- What it does: leads a servo's cable through the end wall, keeps tugs off the solder joints and prevents a sharp bend at the case.
- Opening: 5.6 mm wide, 3.2 mm high, in a plastic wall 1.15 mm thick. The opening is cut into one case half and closed by the other, so the part can be laid in before closing.
- Cable: flat ribbon of three cores, each 1.25 mm, at 1.27 mm pitch.
- Inside, a circuit board lies 2.0 mm above the opening's top edge.
- Outside, the mounting tray leaves a notch 8 mm wide and 5 mm out from the wall.
- Handled by hobby users, near oil and fuel; no sealing required.
- One per servo, 50,000 a year.

A rubber block with a groove round it answers all three jobs. NBR stands oil and fuel, and bends with the cable.

The waist is 5.6 × 3.2 mm and fills the opening. Flanges of 7.2 × 4.8 mm stand 0.8 mm over its edges on both sides, so a tug in either direction meets the wall. The inner flange is about 1 mm thick and stays below the board.

The outer end is 3.6 mm long and tapers by 8°. It gets softer outwards, which spreads the bend, and it stays inside the tray's notch.

The slot for the ribbon is 1.05 mm high against cores of 1.25 mm, so the rubber grips them. How much pull this holds is to be tested.

It is compression moulded round a flat core that forms the slot.

The model, in FreeCAD:

```python
"""Strain relief."""

import math

import FreeCAD as App
import Part
from FreeCAD import Vector

wall = 1.15
core_pitch = 1.27
ribbon_slot = 1.05
notch_w, notch_h = 5.6, 3.2  # for the strain relief
relief_rim, relief_in, relief_out = 0.8, 1.0, 3.6


def rounded_rectangle(x, w, h, r):
    """Wire across X, centred on the X axis."""
    y, z = w / 2, h / 2
    k = r * (1 - math.sqrt(0.5))
    return Part.Wire([
        Part.makeLine(Vector(x, -y + r, -z), Vector(x, y - r, -z)),
        Part.Arc(Vector(x, y - r, -z), Vector(x, y - k, -z + k), Vector(x, y, -z + r)).toShape(),
        Part.makeLine(Vector(x, y, -z + r), Vector(x, y, z - r)),
        Part.Arc(Vector(x, y, z - r), Vector(x, y - k, z - k), Vector(x, y - r, z)).toShape(),
        Part.makeLine(Vector(x, y - r, z), Vector(x, -y + r, z)),
        Part.Arc(Vector(x, -y + r, z), Vector(x, -y + k, z - k), Vector(x, -y, z - r)).toShape(),
        Part.makeLine(Vector(x, -y, z - r), Vector(x, -y, -z + r)),
        Part.Arc(Vector(x, -y, -z + r), Vector(x, -y + k, -z + k), Vector(x, -y + r, -z)).toShape(),
    ])


# Along +X from the inside of the end wall, about the lead
width, height = notch_w + 2 * relief_rim, notch_h + 2 * relief_rim
flange = Part.Face(rounded_rectangle(-relief_in, width, height, 0.6)).extrude(
    Vector(relief_in - 0.05, 0, 0))
neck = Part.makeBox(wall + 0.05, notch_w, notch_h, Vector(-0.05, -notch_w / 2, -notch_h / 2))

inset = relief_out * math.tan(math.radians(8))
boot = Part.makeLoft([
    rounded_rectangle(wall, width, height, 1.0),
    rounded_rectangle(wall + relief_out, width - 2 * inset, height - 2 * inset, 1.0 - inset),
], True, True)

r = ribbon_slot / 2
slot = Part.Wire([
    Part.makeLine(Vector(-relief_in, -core_pitch, -r), Vector(-relief_in, core_pitch, -r)),
    Part.Arc(Vector(-relief_in, core_pitch, -r), Vector(-relief_in, core_pitch + r, 0),
             Vector(-relief_in, core_pitch, r)).toShape(),
    Part.makeLine(Vector(-relief_in, core_pitch, r), Vector(-relief_in, -core_pitch, r)),
    Part.Arc(Vector(-relief_in, -core_pitch, r), Vector(-relief_in, -core_pitch - r, 0),
             Vector(-relief_in, -core_pitch, -r)).toShape(),
])
lead = Part.Face(slot).extrude(Vector(relief_in + wall + relief_out, 0, 0))

relief = flange.multiFuse([neck, boot]).removeSplitter().cut(lead)

result = relief
Part.show(result)
```
